Design the piece that guides the water jet off each end of a jet-driven pool robot. The jet should leave straighter than it arrives and press that end down a little.

x runs outward from the head's swivel axis, z is height above the pool floor. The jet is about 27 mm wide, leaves at x 87 between z 152 and 165, slants 25° sideways and pushes with 2.8 N. The turning head sweeps a radius of 120 mm at z 150, 125 mm at z 190 and more above that, so stay out of its way.

The piece sits on the cover's arched deck: radius 490, top at z 146 over x 0. A seat 2 mm deep runs from x 99 to 199, 106 mm wide at its inner end and 88 mm at its outer end; between y -36 and 36 it starts only at x 121. The cover has two 3.2 mm holes at x 140, y ±22, for 2.9 x 13 screws whose heads bear at z 118.5. Trapped air must escape. Sun and chlorinated water. We need 80,000 a year.

A jet slanting at 25° drifts 41 mm sideways between x 87 and 175. Fins at y -40, 0 and 40 therefore catch it before it leaves the deck. They start at x 126, outside the head's sweep, and rise to about z 190. They taper from 3.2 mm at the foot to 1.9 at the top, which gives the mould its draft.

Between them a wing 89 mm wide climbs at 8.7° to z 147 at x 204. What part of the spreading jet it turns upward presses this end down. A strut at x 153 and two gussets carry the wing's overhang.

The foot is a 2 mm plate that follows the deck and fills its seat. Two 6.4 mm bosses under the wing's root take the screws from below, so no head shows on top. The part is ASA, injection moulded; a slide forms the room under the wing. Two slots of 12 x 3 mm through the strut let air out of the hollow. Its ceiling climbs to z 136.3 at the strut, so the slots sit close under it, with their centre at z 134.5 and their top at z 136; 5.5 mm lower, they would leave about 8 ml trapped. Their hoods run into the wing's underside.

CAD program (build123d, mm):

```python
"""Fin deck."""

import functools
import math
from build123d import *

def tan(degrees):
    return math.tan(math.radians(degrees))


def polar(radius, degrees):
    return radius * math.cos(math.radians(degrees)), radius * math.sin(math.radians(degrees))


def both(half):
    """Completes an outline that is symmetric about its second axis."""
    return [*half, *((-u, *rest) for u, *rest in reversed(half) if u)]


def paired(half):
    """Completes an outline that is symmetric about its first axis."""
    return [*half, *((u, -v, *rest) for u, v, *rest in reversed(half) if v)]


def oblong(u0, u1, v0, v1, radius=0):
    return [(u0, v0, radius), (u1, v0, radius), (u1, v1, radius), (u0, v1, radius)]


def spun(corners, degrees, about=(0, 0)):
    """An outline turned about the origin, then moved."""
    c, s = polar(1, degrees)
    return [(about[0] + u * c - v * s, about[1] + u * s + v * c, *rest) for u, v, *rest in corners]


WALL = 2.5
DRAFT = 1
ROOT_R, RIB_ROOT_R = WALL / 2, WALL / 4  # inside corners between walls, and at ribs or beside a piece that lies close
SIDES = (1, -1)
PILOT_D = 2.3
BOSS_D = 6.4
DECK_Z, DECK_R = 146, 490
FIN_PLATE = paired([(121, 36, 4), (99, 38, 3), (99, 53, 3), (199, 44, 10)])
FIN_PLATE_T = 2
FIN_SCREWS = [(140, 22), (140, -22)]
WING, WING_ROOT, WING_RISE = oblong(122, 204, -44.5, 44.5, 5), (112, 133), 8.7
STRUT_X = 153
STRUT_VENT, STRUT_VENT_AT = oblong(-6, 6, -1.5, 1.5, 1), (33, 134.5)  # close under the hollow's ceiling, where its air gathers
GUSSETS, GUSSET = (-20, 20), [(151, 119.5), (188, 107), (169, 126), (177, 141.5), (151, 137.5)]
KEEL_RIB = [(151, 116), (181, 108), (151, 124)]  # low, between the gussets
WING_ROOTS = [(141, 44, 125), *((x, y + side, z) for x, z in ((170, 115), (167, 139)) for y in GUSSETS for side in SIDES), *((x - BOSS_D / 2, y, 134) for x, y in FIN_SCREWS)]  # rounded: strut, gussets, bosses
VENT_HOOD, VENT_HOOD_L = oblong(-8, 8, -3.5, 3.5, 2.5), 4
FIN = [(126.5, 134), (131, 188, 3), (168, 194, 34), (200, 145)]
FIN_T, FIN_ROW = (3.2, 1.9), (-40, 0, 40)
FRONT = Plane.YZ  # outlines (y, z), pushed along x
SIDE = Plane.XZ  # outlines (x, z), pushed along -y
CUT, KEEP, APART = Mode.SUBTRACT, Mode.INTERSECT, Mode.PRIVATE


def outline(corners, inset=0):
    """The face inside an outline with rounded corners, drawn in by inset."""
    points = [Vector(c[0], c[1]) for c in corners]
    sense = math.copysign(1, sum(a.cross(b).Z for a, b in zip(points, points[1:] + points[:1])))
    bends = []
    for corner, before, here, after in zip(corners, points[-1:] + points[:-1], points, points[1:] + points[:1]):
        come, go = (here - before).normalized(), (after - here).normalized()
        half_turn = math.atan2(come.cross(go).Z, come.dot(go)) / 2
        left = Vector(-come.Y - go.Y, come.X + go.X).normalized()
        here += left * (sense * inset / math.cos(half_turn))
        radius = max(corner[2] - math.copysign(1, half_turn) * sense * inset, 0.3) if corner[2:] and corner[2] else 0
        reach, bulge = radius * abs(math.tan(half_turn)), math.copysign(radius / math.cos(half_turn) - radius, half_turn)
        bends.append((here - come * reach, here + left * bulge, here + go * reach))
    edges = []
    for (start, middle, end), following in zip(bends, bends[1:] + bends[:1]):
        if start != end:
            edges.append(Edge.make_three_point_arc(start, middle, end))
        edges.append(Edge.make_line(end, following[0]))
    return Face(Wire(edges))


def pad(corners, start, end, draft=0, inset=0, plane=Plane.XY, mode=Mode.ADD, to=None):
    """Extrudes an outline from start to end, narrowing by draft on the way, or lofts it to a second outline."""
    first = plane.offset(start).from_local_coords(outline(corners, inset))
    if not draft and not to:
        return extrude(first, end - start, dir=plane.z_dir, mode=mode)
    last = plane.offset(end).from_local_coords(outline(to or corners, inset + abs(end - start) * tan(draft)))
    return loft([first, last], ruled=True, mode=mode)


def turned(corners, plane=Plane.XY, inset=0, mode=Mode.ADD):
    """Revolves an outline (radius, height) about the plane's normal."""
    section = Plane(plane.origin, plane.x_dir, -plane.y_dir).from_local_coords(outline(corners, inset))
    return revolve(section, Axis(plane.origin, plane.z_dir), mode=mode)


def post(at, d, start, end, draft=0, plane=Plane.XY, mode=Mode.ADD):
    """A round boss or hole, d across at start, narrowing by draft toward end."""
    there = plane.shift_origin(plane.from_local_coords((*at, 0)))
    return turned([(0, start), (d / 2, start), (d / 2 - abs(end - start) * tan(draft), end), (0, end)], there, mode=mode)


def pilot(at, mouth, floor, mode=CUT):
    """The cored hole for a thread-forming screw, with its lead-in."""
    r, down = PILOT_D / 2 + 0.05, math.copysign(0.6, floor - mouth)
    return turned([(0, mouth), (r + 0.5, mouth), (r, mouth + down), (r - abs(floor - mouth) * tan(0.6), floor), (0, floor)], Plane(origin=(*at, 0)), mode=mode)


def drum(centre, radius, half=200, mode=Mode.ADD):
    """A cylinder across the product, about (x, z)."""
    return turned(oblong(0, radius, -half, half), Plane((centre[0], 0, centre[1]), (0, 0, -1), (0, 1, 0)), mode=mode)


def nearest(edges, spots):
    """For each spot, the edge whose middle lies nearest to it."""
    middles = [(edge @ 0.5, edge) for edge in edges if edge.length > 1]
    return [min(middles, key=lambda pair: (pair[0] - spot).length)[1] for spot in spots]


def deck_z(x, below=0):
    return DECK_Z - DECK_R + math.sqrt((DECK_R - below) ** 2 - x * x)


def deck(below=0, mode=Mode.ADD):
    """What lies under the arched middle of the cover."""
    return drum((0, DECK_Z - DECK_R), DECK_R - below, mode=mode)


def wing_z(x):
    return WING_ROOT[1] + (x - WING_ROOT[0]) * tan(WING_RISE)


def fin_room(inset=0):
    """The hollow under the wing's root."""
    with BuildPart() as room:
        pad(oblong(WING[0][0] + WALL, STRUT_X - WALL, WING[0][1] + WALL, WING[2][1] - WALL, 2), 112, 142, DRAFT, inset)
        pad([(110, 100), (160, 100), (160, wing_z(160) - WALL), (110, wing_z(110) - WALL)], -60, 60, inset=inset, plane=SIDE, mode=KEEP)
        fillet(room.faces().sort_by(Axis.Z)[-1].edges(), ROOT_R)
    return room.part


@functools.cache
def make_fin_deck():
    tip = WING[1][0] + 2
    with BuildPart() as wing:
        pad([(110, 110), (STRUT_X + 22, 110), (STRUT_X + 22, deck_z(STRUT_X + 22) - 0.5), (STRUT_X, deck_z(STRUT_X) - 0.2, 6), (STRUT_X, wing_z(STRUT_X) - WALL, 5),
             (tip, wing_z(tip) - WALL), (tip, wing_z(tip)), (110, wing_z(110))], -60, 60, plane=SIDE)
        pad(WING, 115, 155, DRAFT, mode=KEEP)
        for y, shape in (*((y, GUSSET) for y in GUSSETS), (0, KEEL_RIB)):
            add(pad(oblong(y - 1.3, y + 1.3, 105, 150), STRUT_X - 2, tip, 0.6, plane=FRONT, mode=APART) & pad(shape, -60, 60, plane=SIDE, mode=APART))
        for side in SIDES:
            pad(spun(VENT_HOOD, 0, (side * STRUT_VENT_AT[0], STRUT_VENT_AT[1])), STRUT_X - 1, STRUT_X + VENT_HOOD_L, 3, plane=FRONT)
        deck(FIN_PLATE_T / 2, mode=CUT)
    with BuildPart() as fin:
        pad(FIN, -3, 3, plane=SIDE)
        pad(both([(FIN_T[0] / 2, FIN[0][1] - 2), (FIN_T[1] / 2, FIN[2][1] + 2)]), 100, 220, plane=FRONT, mode=KEEP)
    with BuildPart() as fins:
        pad(FIN_PLATE, 90, DECK_Z, inset=0.2)
        deck(mode=KEEP)
        add(wing.part)
        with Locations(*[(0, y, 0) for y in FIN_ROW]):
            add(fin.part)
        fillet(fins.edges(Select.NEW), ROOT_R)
        add(fin_room() - [post(spot, BOSS_D, 112, 142, -DRAFT / 2, mode=APART) for spot in FIN_SCREWS], mode=CUT)
        deck(FIN_PLATE_T, mode=CUT)
        for spot in FIN_SCREWS:
            pilot(spot, deck_z(spot[0], FIN_PLATE_T) - 1.5, wing_z(spot[0]) - WALL)
        for side in SIDES:  # air escapes here
            pad(spun(STRUT_VENT, 0, (side * STRUT_VENT_AT[0], STRUT_VENT_AT[1])), STRUT_X - WALL - 1, STRUT_X + VENT_HOOD_L + 1, -DRAFT, plane=FRONT, mode=CUT)
        fillet(nearest(fins.edges(), WING_ROOTS), RIB_ROOT_R)
    return fins.part


result = make_fin_deck()
```
